This is the fixed, internally toothed member of an 80 to 1 strain wave reducer. A flexible cup turns inside it and meshes in two opposite zones. Positions count from this member's front face, flush with the cup's mouth.

- Cup: 160 involute teeth of 20 degrees, tips at 63.7 mm and roots at 62.6 mm diameter, 0.43 mm thick at the tip and 0.77 mm at the root. The band ends at 12.5 mm; the load lies between 6.75 and 10.25 mm.
- At 8.5 mm the teeth move 0.35 mm out on the long axis and in on the short.
- The unbent cup must slide through.
- Housing: 85 mm H7 bore, eight M5 bolts on a 75 mm circle. No grip for pulling the ring out.
- Teeth true to the ring's own 85 mm pilot within 0.01 mm.
- Backlash at the teeth: 0.001 to 0.003 mm. Ring, cup and the wave generator that bends the cup are gauged, graded in steps of 0.002 mm and matched so that their deviations cancel within 0.003 mm.
- Torque: 178 N m at starts, 300 rarely.
- Runs in grease; 3,000 a year.

A ratio of 80 with two lobes needs two teeth more than the cup, so 162. Their tips stand at 63.74 mm, which lets the unbent cup through with 0.02 mm a side, and their roots at 64.84 mm. The flanks follow the path of the cup's teeth and are rounded at the tips, where those teeth enter.

I turn the ring from 42CrMo4 tube bought at 30 to 34 HRC. It can still be broached at that hardness, and no later heat treatment distorts it. A broach wants straight teeth right through, and the 13 mm width covers the cup's band. The 85 mm h6 pilot is ground last, on an arbor in the teeth, to hold 0.01 mm. The broached teeth hold their size over pins within 0.01 mm either way, which is more than the backlash allows, so each ring is gauged over pins and graded for its set.

The eight 5.5 mm holes leave 2.3 mm of wall to the tooth roots and 2.25 mm to the outside. Two opposite M5 threads between them jack the ring out. Both mouths are bevelled to lead the cup in.

The model, in CadQuery:

```python
"""Circular spline."""

import math
import cadquery as cq

CUP_TEETH = 160
RING_TEETH = CUP_TEETH + 2
MODULE = 0.4
PRESSURE_ANGLE = 20
LIFT = 0.4  # of the cup's teeth on the long axis, in the plane of the balls
TOOTH_HEIGHT = 0.55
SHIFT = -0.5  # of the cup's hob, in modules; it thins the cup's teeth
THINNING = 0.16  # of the cup's stub teeth on the reference circle
BACKLASH = 0.002  # 13 seconds of arc
EDGE = 0.3  # broken edges and hole mouths
RING_D = 85  # pilot in the housing, h6
RING_WIDTH = 13
RING_CHAMFER = 0.4
RING_TIP_D = 63.74  # the unbent cup slides through
RING_FLANK = [(0, 0.09), (0.08, 0.029), (0.2, 0.013), (TOOTH_HEIGHT, 0.018)]
RING_BORE = 63.4  # before the teeth are cut
RING_MOUTH_D = 66
RING_BOLTS = 8
RING_BOLT_CIRCLE = 75
RING_HOLE_D = 5.5  # for M5, ISO 273
JACKS = 2  # the second lies opposite
JACK_THREAD = 5
JACK_ANGLE = 67.5
OUTER_WIDTH = 9
CUP_DEPTH = 28.8
BEARING_INSET = 1  # of the outer ring inside the mouth, at work
BALL_PLANE = BEARING_INSET + OUTER_WIDTH / 2
CROWN = 8.5  # middle of the land, where the tooth is thickest
CROWN_LAND = 3.5  # it carries the load
LEAD_ANGLE = 0.33  # of each flank
CROWN_LIFT = LIFT * (CUP_DEPTH - CROWN) / (CUP_DEPTH - BALL_PLANE)


def polar(radius, angle):
    return radius * math.cos(math.radians(angle)), radius * math.sin(math.radians(angle))


def circle_of(diameter, count, start=0):
    return [polar(diameter / 2, start + k * 360 / count) for k in range(count)]


RING_HOLES = circle_of(RING_BOLT_CIRCLE, RING_BOLTS)
JACK_HOLES = circle_of(RING_BOLT_CIRCLE, JACKS, JACK_ANGLE)


def half_tooth(radius, z=CROWN):
    """Half the thickness of the cup's involute tooth at this radius, this far from the mouth."""
    alpha, reference = math.radians(PRESSURE_ANGLE), MODULE * CUP_TEETH / 2
    here = math.acos(reference * math.cos(alpha) / radius)
    taper = max(abs(z - CROWN) - CROWN_LAND / 2, 0) * math.tan(math.radians(LEAD_ANGLE))
    thickness = MODULE * math.pi / 2 + 2 * SHIFT * MODULE * math.tan(alpha) - THINNING - 2 * taper
    return radius * (thickness / 2 / reference + math.tan(alpha) - alpha - math.tan(here) + here)


def toothed(teeth, flank):
    """The corners of a toothed outline; flank lists (radius, half thickness) from the inside outward."""
    tooth = [(r, -half) for r, half in flank] + flank[::-1]
    return [polar(r, k * 360 / teeth + math.degrees(half / r)) for k in range(teeth) for r, half in tooth]


RING_OUTLINE = toothed(RING_TEETH, [(RING_TIP_D / 2 + depth, half_tooth(RING_TIP_D / 2 + depth - CROWN_LIFT) + room + BACKLASH / 2)
                                    for depth, room in RING_FLANK])

bore, mouth, outside = RING_BORE / 2, RING_MOUTH_D / 2, RING_D / 2
ring = (
    cq.Workplane("XZ")
    .polyline([
        (mouth, 0), (outside - RING_CHAMFER, 0), (outside, RING_CHAMFER),
        (outside, RING_WIDTH - RING_CHAMFER), (outside - RING_CHAMFER, RING_WIDTH), (mouth, RING_WIDTH),
        (bore, RING_WIDTH - RING_CHAMFER), (bore, RING_CHAMFER),
    ])
    .close()
    .revolve(360, (0, 0, 0), (0, 1, 0))
)
for holes, d in ((RING_HOLES, RING_HOLE_D), (JACK_HOLES, JACK_THREAD)):
    ring = ring.faces(">Z").workplane(origin=(0, 0, RING_WIDTH)).pushPoints(holes).hole(d)
    # the new holes are the smallest circles on the end faces
    ring = ring.faces("<Z or >Z").edges(cq.selectors.RadiusNthSelector(0)).chamfer(EDGE)

ring = ring.cut(cq.Workplane("XY").polyline(RING_OUTLINE).close().extrude(RING_WIDTH))

result = ring
```
